Battery cells in a row differ slightly in height, yet one rigid steel bar has to hold them all down. Something must fill the space between.

- The bar is 36 mm wide, and its underside is nominally 2 mm above the cell tops. Only the middle 28 mm is flat; beyond that the edges curve up with a radius of 4 mm. Cell height scatters by ±0.5 mm.
- The row has eight places at 51 mm pitch, its middle between the fourth and fifth. Each cell is 50 mm long in the row's direction, and the end plates are 407.6 mm apart.
- Every cell has a burst vent in the middle of its top, 12 mm along the row by 20 mm across. Nothing may cover it.
- The push on each cell should be gentle, well under 100 N, and last for years.
- The part has to stay on the bar while the bar is lowered.
- 8,000 a year are needed.

The gap can be anything from 1.5 to 2.5 mm, so the filler must be soft and thicker than the largest gap. Self-adhesive EPDM foam, 3 mm thick, is squeezed by a third at the nominal gap, by half under a tall cell, and still by a sixth over a short one.

The strip is 405.6 × 32 mm. That leaves 1 mm to each end plate and 2 mm to each edge of the bar. Eight windows, 34 × 22 mm, clear the vents. Foam 5 mm wide remains along both sides of the windows, and 17 mm bridges lie across the joints between cells, so every cell is pressed on both sides of its vent. The outer 2 mm of foam on each side lies under the bar's curved edges, where the gap grows by up to 0.5 mm. It is squeezed less there, and over a short cell its very edge just comes free, but the other 3 mm stays under the flat.

About 7,000 mm² of foam is left. At 0.04 MPa that is 280 N in all, or 35 N a cell, and slightly less because of the curved edges. A steel-rule die cuts the outline and windows in one stroke.

The model, in OpenSCAD:

```openscad
// Hold-down strip.

$fn = 96;

CELL_T = 50;
END_FILM = 0.3;
PLACES = 8;
CELL_GAP = 1;
CELL_PITCH = CELL_T + CELL_GAP;
CELL_X = [for (k = [0 : PLACES - 1]) (k - (PLACES - 1) / 2) * CELL_PITCH];
STACK = CELL_X[PLACES - 1] + CELL_T / 2 + END_FILM;
STRIP_T = 3;
VENT_L = 20;
STRIP_W = 32;
STRIP_WINDOW = 34;

module rounded_rectangle(l, w, r) {
    offset(r = r)
        square([l - 2 * r, w - 2 * r], center = true);
}

module strip() {
    linear_extrude(height = STRIP_T)
        difference() {
            rounded_rectangle(2 * STACK - 2, STRIP_W, 2);
            for (x = CELL_X)
                translate([x, 0])
                    rounded_rectangle(STRIP_WINDOW, VENT_L + 2, 3);
        }
}

strip();
```
